Needed: 800,000 small wheels a year for the feet of a toy robot, hidden inside the shoe.

Measured from the wheel's inner face, in mm:
- The axle's end, 2.0 across and knurled, reaches 4.1 into the wheel and must set its position.
- A bush with a flange 5.6 across runs 0.15 inside the inner face; the wheel may rub on it.
- The tyre is a soft ring, 18.4 bore, 23 outside and 4 wide. It is stretched on from the outer side and must not creep toward the foot.
- The foot's shell leaves 5.5 of width.
- Torque up to 49 N mm, weight up to 4 N, drops from 850 mm.
- Only the tyre may touch the floor.

The axle's end should set the position, so the bore is blind: 4.1 mm deep, with 0.9 mm of plastic left beyond it. At 1.97 mm it presses lightly on the 2.0 mm knurl, and a hub about 4.9 mm across leaves 1.5 mm of wall, so the press does not split it.

ABS is stiff enough and takes the knurl well. The wheel is injection moulded with a straight pull.

It is 5 mm wide in all. The tyre's seat is 19 mm across and 4 mm long, which stretches the 18.4 mm bore by 3%. A flange 20.6 mm across and 1 mm wide stops the tyre on the foot's side. It stays 1.2 mm inside the tread, so it never touches the floor. The outer edge is chamfered to start the tyre.

A solid disc 5 mm thick would sink as it cools and spoil the seat. A ring-shaped pocket from the outer side leaves a 1.4 mm web and a rim of about 1.4 mm.

The model, in build123d:

```python
"""Wheel."""

import math
from build123d import *

TYRE_W = 4
RIM_D = 19
TRACK = 14.2
AXLE_D = 2
AXLE_HALF = 18.3
WHEEL_FACE = 19.2


def turned(profile, at=(0, 0)):
    """A round body about an upright axis at (x, y), from (diameter, z) steps."""
    points = [(0, 0, profile[0][1]), *((d / 2, 0, z) for d, z in profile if d), (0, 0, profile[-1][1])]
    return Pos(*at) * Solid.revolve(Face(Wire.make_polygon(points)), 360, Axis((0, 0, 0), (0, 0, 1)))


def post(at, d, z0, z1, draft=0.6):
    """A boss or core pin, d across at its tip z0 and growing by its draft toward z1."""
    return turned([(d, z0), (d + 2 * abs(z1 - z0) * math.tan(math.radians(draft)), z1)], at)


wide = WHEEL_FACE - TRACK
with BuildPart() as wheel:
    add(turned([(RIM_D + 1.6, 0), (RIM_D + 1.6, wide - TYRE_W), (RIM_D + 0.06, wide - TYRE_W), (RIM_D - 0.03, wide - 0.3), (RIM_D - 0.6, wide)]))
    add(post((0, 0), RIM_D - 2.8, 1.4, wide + 1, 1) - post((0, 0), 4.8, wide + 2, 1, 1), mode=Mode.SUBTRACT)
    add(turned([(AXLE_D + 0.4, 0), (AXLE_D - 0.03, 0.3), (AXLE_D - 0.03, AXLE_HALF - TRACK)]), mode=Mode.SUBTRACT)

result = wheel.part
```
